Buoyancy is short in our underwater vehicle, and this block should fill half the ring-shaped space round the end of a pressure housing. The housing has 95 mm radius and the skin 156 mm inside radius, on one axis. At each side a frame rail 100 mm high, centred on the axis's height, begins 136 mm out, and a 5 mm cable runs along its inner face. The block can rest on the rails' edges. Lengthwise there are 101 mm, of which 8 mm must stay open as a water gap. The skin has small holes at 0°, 25° and 65° from its crown, and air and water must pass through them freely. Depth is 1,500 m. Make it fit above or below the housing; 72 are needed a year.

At 15 MPa ordinary foam collapses, so this is epoxy syntactic foam of 385 kg/m³, rated for 2,000 m. The block has one section throughout, so it is profiled from a slab of its own thickness, 92 mm, with a single set-up.

It is a half ring from 96 to 155.8 mm radius, which clears the housing by 1 mm. Its ends stop 0.5 mm short of mid-height, so one shape serves above and below.

Beside each rail the foam stops 124 mm from the centre. That leaves a 12 mm lane for the cable, while the part beyond it rests on the rail's edge. Five gutters, 6 mm deep, run the full length behind the rows of skin holes, so no hole is blocked wherever it lies along the block. Their 11 mm radius suits a stout cutter. About 1.9 litres remain, worth 1.2 kg of lift.

CAD program (FreeCAD, mm):

```python
"""Collar foam."""

import math
import FreeCAD as App
import Part
from FreeCAD import Vector

HULL_R = 162
SKIN = 6
FRAME_R = HULL_R - SKIN - 0.2
FLOOD_ANGLE = 65
VENT_ANGLE = 25
RAIL_H = 100
TUBE_R = 95
FOAM_CORNER = 11
COLLAR_L = 92
SLEEVE_R = TUBE_R + 1
SLEEVE_Z = 0.5
CABLE_LANE_X = 124
GUTTER_DEEP = 6


def polar(radius, angle):
    return radius * math.cos(math.radians(angle)), radius * math.sin(math.radians(angle))


def gutter_axes(angles):
    """On both sides of the crown."""
    return [polar(FRAME_R + FOAM_CORNER - GUTTER_DEEP, 90 + a) for a in sorted({s * a for a in angles for s in (1, -1)})]


def arc(p0, p1, p2):
    return Part.Arc(*[Vector(x, 0, z) for x, z in (p0, p1, p2)]).toShape()


def lines(*points):
    return Part.makePolygon([Vector(x, 0, z) for x, z in points]).Edges


def prism(edges, length):
    """Extrudes a closed XZ profile, centred on y = 0."""
    face = Part.Face(Part.Wire(edges))
    face.translate(Vector(0, -length / 2, 0))
    return face.extrude(Vector(0, length, 0))


def segment(z):
    """What lies inside the skin above z; an arch straddles a housing."""
    outer = math.sqrt(FRAME_R**2 - z**2)
    inner = math.sqrt(SLEEVE_R**2 - z**2)
    return prism(
        [arc((outer, z), (0, FRAME_R), (-outer, z))]
        + lines((-outer, z), (-inner, z))
        + [arc((-inner, z), (0, SLEEVE_R), (inner, z))]
        + lines((inner, z), (outer, z)),
        COLLAR_L,
    )


def gutter(x, height):
    """A round-bottomed slot, open upwards."""
    r = FOAM_CORNER
    top = height + HULL_R
    return prism(
        [arc((x - r, height), (x, height - r), (x + r, height))]
        + lines((x + r, height), (x + r, top), (x - r, top), (x - r, height)),
        2 * COLLAR_L,
    )


def rail_lane(s):
    """A way with a round upper corner along one side."""
    r = FOAM_CORNER
    x0, x1 = CABLE_LANE_X, 2 * HULL_R
    z0, z1 = -RAIL_H / 2, RAIL_H / 2
    dx, dz = polar(r, 135)
    return prism(
        [arc((s * x0, z1 - r), (s * (x0 + r + dx), z1 - r + dz), (s * (x0 + r), z1))]
        + lines((s * (x0 + r), z1), (s * x1, z1), (s * x1, z0), (s * x0, z0), (s * x0, z1 - r)),
        2 * COLLAR_L,
    )


ALL_GUTTERS = (0, VENT_ANGLE, FLOOD_ANGLE)

foam = segment(SLEEVE_Z)
for x, height in gutter_axes(ALL_GUTTERS):
    foam = foam.cut(gutter(x, height))
for s in (1, -1):
    foam = foam.cut(rail_lane(s))

result = foam.removeSplitter()
Part.show(result)
```
